Three 2.8 mm wires, side by side on a 3.2 mm pitch, cross a robot's elbow through the middle of a motor shaft that spins at up to 3,000 rpm. A tube has to shield them, turn with the joint's output, and drive an encoder at the far end. From the output plane, the aluminium output flange has a 17 mm bore, 10 mm deep. The motor shaft's bore is 16 mm, with a 15 mm lip seal at 11 to 14 mm and a 15 mm bush at 104 to 112 mm. The encoder's hub, 15 mm bore with a flat 7 mm from the axis, sits at 117.6 to 123.4 mm. Twenty a year.

A seal lip and a bush run on this tube for its whole life, and it must not rust under them, so it is turned from stainless 304. Bare 304 is too soft for the lip, though. At 3,000 rpm the lip rubs at 2.4 m/s, which calls for a track of about 45 HRC; 304 has about 200 HB, less than 20 HRC, and would wear into a groove and leak. So the shank has 0.05 mm of hard chrome, ground to 14.96 mm, and to 7 mm at the flat, where the encoder's hub has only 0.04 mm to spare. The lip's track is plunge-ground to Ra 0.2 to 0.4, since turning marks would pump grease past the lip. The steel under the chrome is turned to 14.86 mm, and the root is masked, since plating would add 0.1 mm to its press.

The root is 17.04 mm over 10 mm, a 0.04 mm press in the flange. A 21 mm head, 2 mm thick, stops it at the output plane and so sets where the far end lies. Beyond the flange the shank drops to 14.96 mm, which slides through seal, bush and encoder hub and clears the spinning bore by 0.5 mm.

The wires need 9.2 mm across, and a 12 mm bore passes them with room to twist. That leaves a 1.5 mm wall. The tube ends at 123.6 mm, and its last 6 mm carry a flat 7 mm from the axis that turns the encoder's hub. The wall is 1 mm there, enough for an encoder that takes almost no torque. Chamfers of 0.5 mm lead the parts on.

Two sets of edges must not be sharp. The wires twist against both ends of the bore whenever the elbow moves, and an edge that cuts their insulation can short them: both ends are rounded to 0.5 mm and polished. The flat passes through the seal on the way in, and a square step at its end, 0.48 mm high, could nick the lip: the flat ends in a 20° ramp instead, which runs 1.3 mm toward the bush and stays clear of it. The edges of flat and ramp are blunt, but for the flat's edge at the tube's end, which is nearly square. All are polished round to 0.3 mm after grinding; that takes at most 0.03 mm off the blunt ones, and leaves their chrome whole. At the tube's end it takes 0.11 mm, through the chrome, but nothing runs there.

The model, in CadQuery:

```python
"""Size 25 cable tube."""

import cadquery as cq

BEARING_W = 7
TUBE_D, TUBE_BORE, TUBE_SEAT, TUBE_HEAD, TUBE_HEAD_T, TUBE_FLAT = 15, 12, 17, 21, 2, 7
PRESS = 0.04
SLIDE = 0.04
END_PLATE_T = 8.5
BOARD_T = 1.6
BOARD_LIFT = 18
PLATE_LIFT = 8
ENCODER_T = 6
BORE_ROUND = 0.5  # on both ends of the bore, against which the wires twist
RAMP_RUN = 2.75  # length of the flat's ramp for each mm of its height: 20 degrees


class JointSize:
    """One size of joint: the given sizes, and the heights of its stack."""

    def __init__(self, hub, unit_l, stack, turns):
        self.hub = hub
        self.case_z = hub + unit_l
        self.bearing_z = self.case_z + 1.5
        self.stator_z = self.bearing_z + BEARING_W + 1
        self.stack_z = self.stator_z + turns
        self.plate_z = self.stack_z + stack + turns + 0.5
        self.rear_z = self.plate_z + END_PLATE_T
        self.board_z = self.rear_z + BOARD_LIFT
        self.retainer_z = self.board_z + BOARD_T + PLATE_LIFT


MEDIUM = JointSize(hub=10, unit_l=33.5, stack=26, turns=4)


def tube_section(s):
    head, seat, shank, bore = TUBE_HEAD / 2, (TUBE_SEAT + PRESS) / 2, (TUBE_D - SLIDE) / 2, TUBE_BORE / 2
    return [
        (bore, -TUBE_HEAD_T),
        (head - 0.5, -TUBE_HEAD_T), (head, -TUBE_HEAD_T + 0.5),
        (head, 0),
        (seat, 0),
        (seat, s.hub - 0.5), (seat - 0.5, s.hub),
        (shank, s.hub),
        (shank, s.retainer_z - 0.5), (shank - 0.5, s.retainer_z),
        (bore, s.retainer_z),
    ]


s = MEDIUM

# The shank's and the flat's sizes are those after hard chrome and grinding
tube = (
    cq.Workplane("XZ")
    .polyline(tube_section(s))
    .close()
    .revolve(360, (0, 0, 0), (0, 1, 0))
    .edges("%CIRCLE")
    .edges(cq.selectors.RadiusNthSelector(0))
    .fillet(BORE_ROUND)
)

# The flat ends in a ramp, which the seal's lip can climb; the edges of both are polished round to 0.3 mm
flat_z = s.retainer_z - ENCODER_T
ramp_z = flat_z - RAMP_RUN * (TUBE_D - TUBE_FLAT)
flat = (
    cq.Workplane("XZ")
    .polyline([(TUBE_FLAT, flat_z), (TUBE_D, ramp_z), (TUBE_D, s.retainer_z), (TUBE_FLAT, s.retainer_z)])
    .close()
    .extrude(TUBE_D, both=True)
)

result = tube.cut(flat)
```
